We need the boot-side layer of a laminated stirrup bow, 800 a year. It lies against the next layer, whose face I give in mm: x from the tread's middle, z up from the finished bow's underside. Its corners are (±65.5, 12), rounded to 24; (−65.5, 53.6) and (65.5, 52.8), to 60; (−26.8, 123.4) and (46.3, 115.7), to 60. It ends at (−21.8, 171.2) and (51.3, 163.5).

Before its edges are rounded, the whole bow is 63.5 front to back at z = 3 and sweeps in on a 550 radius to 38 from z = 121 up.

An 8 mm stud crosses the arms through (11.5, 136.5), tipped 6 degrees down toward +x. Two 19 mm spacers on it, outer faces 69.5 apart, bear on our layer.

The tread carries 1,000 N, and 3,000 N once. It lives outdoors, and legs and leather rub on its edges.

The spacers' faces are 69.5 mm apart and the next layer's 73.5 mm, so this layer is 2 mm thick. I keep that all round. It is oak, with the grain unbroken from tip to tip, because the load bends the heels open.

The tightest inside radius is 22 mm. Steamed and bent under a strap, a 2 mm strip shortens by only 2/24, or 8 percent, on its inner face. It is bent and glued with the other layers in waterproof resin, and the whole bow is then routed, so the edges line up.

The boot-side edges get an 8 mm radius for legs and leather. This layer holds only the first 2 mm of that curve. In the 38 mm arms it still leaves 22 mm of flat, enough for the 19 mm spacers. The tips have 9 mm corners. The holes are 8.4 mm, which leaves room round the stud for varnish and for shrinking wood.

CAD program (CadQuery, mm):

```python
"""Inner ply."""

from math import radians, sin, tan
import cadquery as cq

PLY_NAMES = ("Inner ply", "Second ply", "Third ply", "Middle ply", "Fifth ply", "Sixth ply", "Outer ply")
PLIES, PLY = len(PLY_NAMES), 2  # each with its glue line; steamed and bent as one pack under a strap
BOW = PLIES * PLY
INSIDE_WIDTH, TREAD_WIDTH = 127, 63.5
SLANT = 6  # of the stud to the tread; the long arm is at -x
FLARE = 23  # of each arm from the neck
ARM_WIDTH, WAIST_R = 38, 550  # front to back, the arms sweep in from the tread on this radius
STUD_X, STUD_Z = 11.5, 136.5
SHOULDER_DROP, TIP_RISE = 16, 31  # from the stud
HEEL_R, BELLY_R, SHOULDER_R = 29, 65, 55  # of the middle ply
TIP_R, INNER_R, OUTER_R = 9, 8, 3  # the tips' corners, and the inner and outer edges; one radius along each hand-sanded edge
STUD_HOLE = 8.4  # leaves room for varnish and for the wood's shrinking
STRAP = 63.5  # the roller takes a 2 1/2 inch stirrup leather
COLLAR_T = 3
NECK_GAP = STRAP + 2 * COLLAR_T
EDGE = 0.3
NECK = cq.Plane(cq.Location((STUD_X, 0, STUD_Z), (0, 1, 0), SLANT))  # x along the stud, z toward the tips
WAIST_Z = OUTER_R + (WAIST_R**2 - (WAIST_R - (TREAD_WIDTH - ARM_WIDTH) / 2) ** 2) ** 0.5


def bow_line(out, rise):
    """The bow's curve from tip to tip, so far out from its inner face; its ends rise so far above the stud.

    Its points are the first tip, the start, middle and end of each bend, and the other tip.
    """
    corners, shift = [], out - BOW / 2
    for side in (-1, 1):
        x, wide = side * (NECK_GAP / 2 + out), side * (INSIDE_WIDTH / 2 + out)
        tip = NECK.toWorldCoords((x, 0, rise))
        shoulder = NECK.toWorldCoords((x, 0, shift * tan(radians(FLARE / 2)) - SHOULDER_DROP))
        belly = shoulder.z - abs(wide - shoulder.x) / tan(radians(FLARE - side * SLANT))
        corners += [(tip.x, tip.z), (shoulder.x, shoulder.z), (wide, belly), (wide, BOW - out)][::-side]
    corners = [cq.Vector(*corner) for corner in corners]
    radii = [SHOULDER_R - shift, BELLY_R + shift, HEEL_R + shift]

    points = [corners[0]]
    for before, corner, after, r in zip(corners, corners[1:], corners[2:], radii + radii[::-1]):
        u, v = (before - corner).normalized(), (after - corner).normalized()
        half = u.getAngle(v) / 2
        points += [
            corner + u * (r / tan(half)),
            corner + (u + v).normalized() * (r / sin(half) - r),
            corner + v * (r / tan(half)),
        ]
    return points + [corners[-1]]


def band(inner, outer, rise):
    """The solid between two of the bow's curves, wider than the tread."""
    there, back = bow_line(inner, rise), bow_line(outer, rise)[::-1]
    outline = cq.Workplane("XZ").moveTo(there[0].x, there[0].y)
    for line in (there, back):
        if line is back:
            outline = outline.lineTo(line[0].x, line[0].y)
        for start, middle, end in zip(line[1:-1:3], line[2:-1:3], line[3:-1:3]):
            outline = outline.lineTo(start.x, start.y).threePointArc(middle, end)
        outline = outline.lineTo(line[-1].x, line[-1].y)
    return outline.close().extrude(TREAD_WIDTH, both=True)


def half_width(z):
    """Half the bow's width, front to back, at that height."""
    return ARM_WIDTH / 2 + WAIST_R - (WAIST_R**2 - max(WAIST_Z - z, 0) ** 2) ** 0.5


def side_view():
    """The bow's bell shape as seen along the tread."""
    low, high = -BOW, 2 * STUD_Z
    middle = (low + WAIST_Z) / 2
    return (
        cq.Workplane("YZ")
        .moveTo(half_width(low), low)
        .threePointArc((half_width(middle), middle), (ARM_WIDTH / 2, WAIST_Z))
        .lineTo(ARM_WIDTH / 2, high)
        .lineTo(-ARM_WIDTH / 2, high)
        .lineTo(-ARM_WIDTH / 2, WAIST_Z)
        .threePointArc((-half_width(middle), middle), (-half_width(low), low))
        .close()
        .extrude(INSIDE_WIDTH, both=True)
    )


def bow_body():
    """The plies together, with their tips and inner edges rounded and the stud's holes drilled."""
    stud = (
        cq.Workplane(NECK)
        .transformed(rotate=(0, 90, 0))
        .circle(STUD_HOLE / 2)
        .extrude(INSIDE_WIDTH, both=True)
    )
    return (
        band(0, BOW, TIP_RISE)
        .intersect(side_view())
        .edges(cq.selectors.ParallelDirSelector(NECK.xDir))
        .fillet(TIP_R)
        # the upper long edges of the tread; the rounding runs on around the arms and tips
        .edges("|X")
        .filter(lambda e: abs(e.Center().z - BOW) < EDGE)
        .fillet(INNER_R)
        .cut(stud)
    )


result = band(-1, PLY, TIP_RISE + 1).intersect(bow_body())
```
